When a mower drives into its dock, two metal plates at its front must meet the dock's sprung, round-nosed contacts at 21 V; this part carries them. Datum is the caster's swivel axis, with z = 0 at the lower ends of two mounting columns at y = ±30, each of which takes a 3.9 mm thread-forming screw from below. Each plate is 0.8 mm thick and 16 mm wide, lies flat round an M3 screw 27 mm ahead of the axis at y = ±30, and hangs 14 mm down on the outer side, its inner face 7.1 mm out from the screw and the bend's inside radius 0.8 mm. A tower up to 35 mm across surrounds the axis down to z = -21, and the caster swings below that. Up to 50 mm ahead is free. If the mower misses, its drive pushes with up to 118 N. Rain and sun reach it; 30,000 a year.

The plates carry 21 V in the wet, so their carrier must insulate and drain. I mould it in ASA, which stands the sun, with all hollows open at the bottom.

Two prongs, 14 mm wide and 16 mm high, run forward from the columns, one on each side of the tower. Each backs its hanging plate, so the dock's contacts cannot bend it inward. The tips narrow to 5 mm over the first 4 mm; the contacts' round noses then ride up over the plates' front edges. A 3.2 mm cross rib ahead of the tower ties the prongs together and shares a push on one tip.

Walls are 2.4 mm, at the front of the tips 4 mm, and the roof 3 mm. Under each plate a boss takes a brass M3 insert, so the electrical joint clamps metal on metal and does not loosen as plastic creeps. A sharp outer top edge on the prong would cut 0.1 mm into the inside of the plate's bend, and the plate would bear on plastic there; so a 0.5 mm chamfer runs along that edge. It starts 6.2 mm out from the screw, just short of the bend, which starts at 6.3 mm. The bottom ends at z = -16, above the swinging caster.

The part in OpenSCAD (millimetres):

```openscad
// Charging nose. The brief's datum lies at x = -326, z = 108 here; the prongs point to -x.

$fn = 96;
eps = 0.01;

DRAFT = 1.0;
CLEAR_4 = 4.4;
CLEAR_3 = 3.3;
CASTER_X = -326;
NOSE_Z = 108;
NOSE_HIGH = 16;
NOSE_TIP = -364;
PRONG_IN = 23;
PRONG_OUT = 37;
PLATE_X = -353;
BEND_CHAMFER = 0.5;  // keeps the prong's outer top edge out of the plate's bend

bottom = NOSE_Z - NOSE_HIGH;
wall = 2.4;
mid = (PRONG_IN + PRONG_OUT) / 2;
half = (PRONG_OUT - PRONG_IN) / 2;
rib_thick = 3.2;
rib_draft = 0.6;

// right half of each plan: centre and radius of its rounded corners
slope = atan2(half - 2.5, 4);
prong = [
    [NOSE_TIP + 2, 2.5 - 2 * tan(45 - slope / 2), 2],
    [NOSE_TIP + 4 + 4 * tan(slope / 2), half - 4, 4],
    [CASTER_X + 8 - 3, half - 3, 3]
];
pocket = [
    [NOSE_TIP + 4 + 2, half - wall - 2, 2],
    [CASTER_X + 8 - wall - 2, half - wall - 2, 2]
];

function lean(height, angle = DRAFT) = height * tan(angle);

// A plan that narrows by the draft from z0 up to z1.
module drafted(corners, z0, z1) {
    hull()
        for (c = corners, side = [-1, 1])
            translate([c[0], side * c[1], z0])
                cylinder(h = z1 - z0, r1 = c[2], r2 = c[2] - lean(z1 - z0));
}

// A drafted cutter, open at z0, with the edges of its top rounded.
module eased(corners, z0, z1, r) {
    high = z1 - z0;
    hull()
        for (c = corners, side = [-1, 1]) {
            u = c[2] - lean(high - r) - r / cos(DRAFT);
            translate([c[0], side * c[1], z0])
                rotate_extrude()
                    polygon(concat(
                        [[0, -eps], [c[2] + lean(eps), -eps]],
                        [for (k = [0:24])
                            let (t = DRAFT + (90 - DRAFT) * k / 24)
                            [u + r * cos(t), high - r + r * sin(t)]],
                        [[0, high]]
                    ));
        }
}

// A round boss that narrows by the draft from z0 down to z1.
module peg(d, z0, z1, x) {
    translate([x, 0, z1])
        cylinder(h = z0 - z1, r1 = d / 2 - lean(z0 - z1), r2 = d / 2);
}

// A drafted hole from the top face down to z1.
module hole(d, z1, x, angle = DRAFT) {
    translate([x, 0, z1])
        cylinder(h = NOSE_Z - z1 + eps,
                 r1 = d / 2 - lean(NOSE_Z - z1, angle),
                 r2 = d / 2 + lean(eps, angle));
}

// The rib between the prongs, with a fillet in each upright corner.
module rib() {
    r = wall / 2;
    root = 0.5;
    top = rib_thick / 2 - lean(NOSE_HIGH, rib_draft);
    translate([CASTER_X - 20, 0, bottom]) {
        rotate([90, 0, 0])
            linear_extrude(2 * mid, center = true)
                polygon([[-rib_thick / 2, 0], [rib_thick / 2, 0],
                         [top, NOSE_HIGH], [-top, NOSE_HIGH]]);
        // each fillet follows the draft of the rib and of the prong
        for (i = [0, 1], j = [0, 1])
            mirror([i, 0, 0]) mirror([0, j, 0])
                multmatrix([[1, 0, -tan(rib_draft), rib_thick / 2],
                            [0, 1, tan(DRAFT), PRONG_IN],
                            [0, 0, 1, 0],
                            [0, 0, 0, 1]])
                    linear_extrude(NOSE_HIGH)
                        difference() {
                            translate([-root, -r]) square(r + root);
                            translate([r, -r]) circle(r);
                        }
    }
}

// chamfer along each prong's outer top edge
module bevel() {
    brink = PRONG_OUT - lean(NOSE_HIGH);
    translate([NOSE_TIP - 1, 0, 0])
        rotate([90, 0, 90])
            linear_extrude(50)
                polygon([[brink - BEND_CHAMFER - 1, NOSE_Z + 1],
                         [brink + 1, NOSE_Z + 1],
                         [brink + 1, NOSE_Z - BEND_CHAMFER - 1]]);
}

module nose() {
    difference() {
        union() {
            difference() {
                union() {
                    for (side = [-1, 1])
                        translate([0, side * mid, 0])
                            drafted(prong, bottom, NOSE_Z);
                    rib();
                }
                for (side = [-1, 1])
                    translate([0, side * mid, 0])
                        eased(pocket, bottom, NOSE_Z - 3, wall / 2);
            }
            for (side = [-1, 1])
                translate([0, side * mid, 0])
                    peg(7.2, NOSE_Z - 2, NOSE_Z - 9.5, PLATE_X);
        }
        for (side = [-1, 1])
            translate([0, side * mid, 0]) {
                hole(4, NOSE_Z - 6, PLATE_X, 0.6);
                hole(CLEAR_3, NOSE_Z - 7.5, PLATE_X);
                hole(CLEAR_4, NOSE_Z - 3 - eps, CASTER_X);
            }
        bevel();
        mirror([0, 1, 0]) bevel();
    }
}

nose();
```
